A drone carries its battery and payload, together about 6 kg with their tray, on four brackets below a plastic floor. Heights count down from the floor's underside, and y = 0 is the inner face of a 10 mm square tray rail, with the battery on the negative side. The rail's middle is at 105 mm, with M3 threads at x = ±7.5, and the tray's top is at 110 mm. In the floor are two 3.4 mm holes at x = ±7.5, y = -13.5, for screws that come down from inside, where nobody can hold a nut below. The body's keel stands at y = -22.5, a leg bracket at y = 0.5, and from 41 mm down the battery and its straps reach y = -17. Allow 3 g downward and 1 g sideways, outdoors. That makes 4,000 brackets a year.

The part is a simple angle, so it is laser-cut from 3 mm 5052-H32, which bends without cracking, and folded once. No special tool is needed, and 4,000 a year does not justify one.

The flange runs 19.5 mm inward, 3 mm short of the keel. The web hangs 109.5 mm down against the rail, ends just above the tray and leaves 14 mm to the battery's straps.

Sideways load sets the thickness: 59 N over four brackets is 15 N, and at 105 mm that bends the 28 mm wide web with 1.6 N·m, or 37 MPa. The flange is weaker across its nut holes, which leave 19.5 mm of the width: there the same moment makes 53 MPa. The 3 g load, 44 N at 12 mm from the screws, adds 18 MPa. Together that is 71 MPa, well below the 160 MPa that 5052-H32 bears at least before it yields.

The flange has two holes for M3 clinch nuts, which stay put while the screws are driven from above. The holes are 4.25 mm, +0.08/-0, because the nuts' shanks measure up to 4.22 mm: a 4.2 mm hole would be 0.02 mm too small for the largest. The web has plain 3.4 mm holes for the rail screws.

The part in build123d (millimetres):

```python
"""Hanger. An angle: its flange lies under z = 0 and points to -y, its web hangs inside y = 0."""

from build123d import *

FLOOR_Z = 398
M3_CLEAR = 3.4
TRAY_Z = 288
RAIL = 10
HANGER_W = 28
HANGER_T = 3
HANGER_BEND = 3
HANGER_FLANGE = 19.5
HANGER_H = FLOOR_Z - TRAY_Z - 0.5
HANGER_SCREW_X, HANGER_NUT_Y, CLINCH_HOLE = 7.5, -13.5, 4.25  # clinch holes +0.08/-0


def across(x, y, z):
    """A sketch plane at that point whose normal is +y."""
    return Plane((x, y, z), x_dir=(1, 0, 0), z_dir=(0, 1, 0))


with BuildPart() as hanger:
    with BuildSketch(Plane.YZ) as section:
        Polygon((0, 0), (-HANGER_FLANGE, 0), (-HANGER_FLANGE, -HANGER_T), (-HANGER_T, -HANGER_T), (-HANGER_T, -HANGER_H), (0, -HANGER_H), align=None)
        fillet(section.vertices().sort_by_distance((-HANGER_T, -HANGER_T))[0], HANGER_BEND)
        fillet(section.vertices().sort_by_distance((0, 0))[0], HANGER_BEND + HANGER_T)
    extrude(amount=HANGER_W / 2, both=True)
    with Locations((0, HANGER_NUT_Y)), GridLocations(2 * HANGER_SCREW_X, 0, 2, 1):
        Hole(CLINCH_HOLE / 2, 2 * HANGER_T)
    with Locations(across(0, 0, TRAY_Z + RAIL / 2 - FLOOR_Z)), GridLocations(2 * HANGER_SCREW_X, 0, 2, 1):
        Hole(M3_CLEAR / 2, 2 * HANGER_T)

result = hanger.part
```
